On the end of a solenoid valve's plastic pilot housing sits an armature tube, 9 mm thick, with a 17 mm flange sunk flush into the housing. We need the part that keeps that flange in place, 3,000 a year. Air at 8 bar pushes the flange outward with about 180 N. From the tube's axis, two M3 countersunk screws run through the housing into the valve at 9 mm to the left and 14.5 mm up, seen from the coil, and at the point opposite. The coil slides over the tube afterwards and must lie flat against this part. The housing's end is about 26.5 x 39.5 mm, and the valve is 27 x 40 mm in section.

Two screws 34 mm apart hold a load in the middle, so this is a small beam. In 2 mm steel the 180 N, spread over the flange, bends it to roughly 80 MPa beside the tube hole, which soft DC01 sheet carries.

It is laser cut to 27 x 40 mm with 1.5 mm corners, so it covers the housing's end. The tube hole is 9.4 mm, which clears the tube by 0.2 mm all round and still bears on most of the flange. The screw holes are 3.4 mm with 90° countersinks, 6.5 mm wide. The cone of an M3 countersunk head measures up to 6.3 mm at its top, so in a 5.6 mm countersink a head could stand 0.35 mm proud and keep the coil off the face. At 6.5 mm even the largest head lies 0.1 mm below the face, and the countersink takes 1.55 mm of the plate's 2 mm. Nickel plating protects the cut edges from damp.

The model, in FreeCAD:

```python
"""Coil plate."""

import FreeCAD as App
import Part
from FreeCAD import Vector

SOL_W = 27
SOL_H = 40
PLATE_T = 2
PLATE_HOLE = 3.4
COUNTERSINK = 6.5
END_SCREWS = [(-9, 14.5), (9, -14.5)]
TUBE_D = 9

plate = Part.makeBox(SOL_W, SOL_H, PLATE_T, Vector(-SOL_W / 2, -SOL_H / 2, 0))
corners = [e for e in plate.Edges if abs(e.tangentAt(e.FirstParameter).z) > 0.99]
plate = plate.makeFillet(1.5, corners)

holes = [Part.makeCylinder((TUBE_D + 0.4) / 2, PLATE_T + 2, Vector(0, 0, -1))]
for x, y in END_SCREWS:
    holes.append(Part.makeCylinder(PLATE_HOLE / 2, PLATE_T + 2, Vector(x, y, -1)))
    # 90 degree countersink, as deep as its radius
    holes.append(
        Part.makeCone(
            COUNTERSINK / 2, 0, COUNTERSINK / 2, Vector(x, y, PLATE_T), Vector(0, 0, -1)
        )
    )

result = plate
for hole in holes:
    result = result.cut(hole)
result = result.removeSplitter()

Part.show(result)
```
